We need the work table of a glue dispensing robot, 300 a year. It moves front to back at 400 mm/s and carries 8 kg of work and fixture.

Take the table's middle as datum, x to the right and y to the back. It stands on a flat carrier 140 wide and 92 deep, with M5 screws going down at x ±65, y ±27. Fixtures use M4 screws on a 25 mm grid and two 4 mm dowels at x ±37.5, y 0. No screw head may stand above the top.

At the left edge, x -95, a sensor bracket is held by two M3 screws at y -18 and -10, 3.5 below the top. A cable chain's end sits on top with M3 screws at x -85, y -15 and -6, and a cable clip with an M4 at x -90.5, y 8. The chain and its end are 20 wide and lie on the top from y 0 to the front edge. Glue drips on it and is wiped off with solvent.

Fixtures need a flat top with many threads, which points to a plain plate: 6061-T6, 190 x 145 x 10 mm, milled and tumbled. The left edge falls at the bracket's face, and the size takes a grid of seven by six M4 holes, less three. The chain reaches in to x -75, so holes at x -75, y -62.5, -37.5 and -12.5 would lie half under it and take no screw. They are left out, which gives fixtures 39 holes.

Strength does not set the thickness. Even 80 N on the side edge, 25 mm beyond the carrier, bends it with only 0.8 MPa. The screws do: 10 mm gives M4 two and a half diameters of thread, and an M5 head sunk 5.5 mm still has 4.5 mm under it. The sunk heads lie between grid holes.

The dowel holes are reamed, so a fixture returns to its place. The bracket's two M3 threads go into the left edge. The upright corners are cut back 2.5 mm, since operators reach past them.

The model, in CadQuery:

```python
"""Table."""

import cadquery as cq

PITCH = {3: 0.5, 4: 0.7, 5: 0.8, 6: 1, 8: 1.25}
CORE = {3: 2.5, 4: 3.3, 5: 4.2, 6: 5, 8: 6.8}
CLEAR = {3: 3.4, 4: 4.5, 5: 5.5, 6: 6.6, 8: 9}
HEAD_ROOM = {3: 6.5, 4: 8, 5: 10}


def both(a):
    return (-a, a)


def grid(xs, ys):
    return [(x, y) for x in xs for y in ys]


def row(count, pitch, middle=0):
    return [middle + (k - (count - 1) / 2) * pitch for k in range(count)]


TABLE_Y = 126
TABLE_W, TABLE_D, TABLE_T, TABLE_SCREWS = 190, 145, 10, grid(both(65), both(27))
# At x -75 the cable chain lies over the front half, so the grid has no holes there
TABLE_GRID, TABLE_DOWELS = grid(row(6, 25, 12.5), row(6, 25)) + grid((-75,), row(3, 25, 37.5)), grid(both(37.5), (0,))
SETTER_Y = -14
SIDE_BRACKET_T = 7
SIDE_BRACKET_YS = both(4)
CABLE_SADDLE = (-90.5, 8)
Y_CHAIN_END_Y = 204 - 108  # stands on the table
Y_CHAIN_SCREWS = [(-85, Y_CHAIN_END_Y + y - TABLE_Y) for y in (15, 24)]

table = (
    cq.Workplane("XY")
    .box(TABLE_W, TABLE_D, TABLE_T, centered=(True, True, False))
    .edges("|Z")
    .chamfer(2.5)
    .faces(">Z")
    .workplane(origin=(0, 0, TABLE_T))
    .pushPoints(TABLE_SCREWS)
    .cboreHole(CLEAR[5], HEAD_ROOM[5], 5.5)
    .pushPoints(TABLE_GRID + [CABLE_SADDLE])
    .hole(4)
    .pushPoints(TABLE_DOWELS)
    .hole(4)  # H7, for a fixture's ISO 2338 dowels
    .pushPoints(Y_CHAIN_SCREWS)
    .hole(3)
)

# Blind M3 threads in the side, each with its core hole running on below
side = cq.Workplane("YZ", origin=(-TABLE_W / 2, 0, 0))
side_screws = [(SETTER_Y + y, TABLE_T - SIDE_BRACKET_T / 2) for y in SIDE_BRACKET_YS]
threads = side.pushPoints(side_screws).circle(3 / 2).extrude(6)
cores = side.pushPoints(side_screws).circle(CORE[3] / 2).extrude(6 + 3 * PITCH[3])

result = table.cut(threads).cut(cores)
```
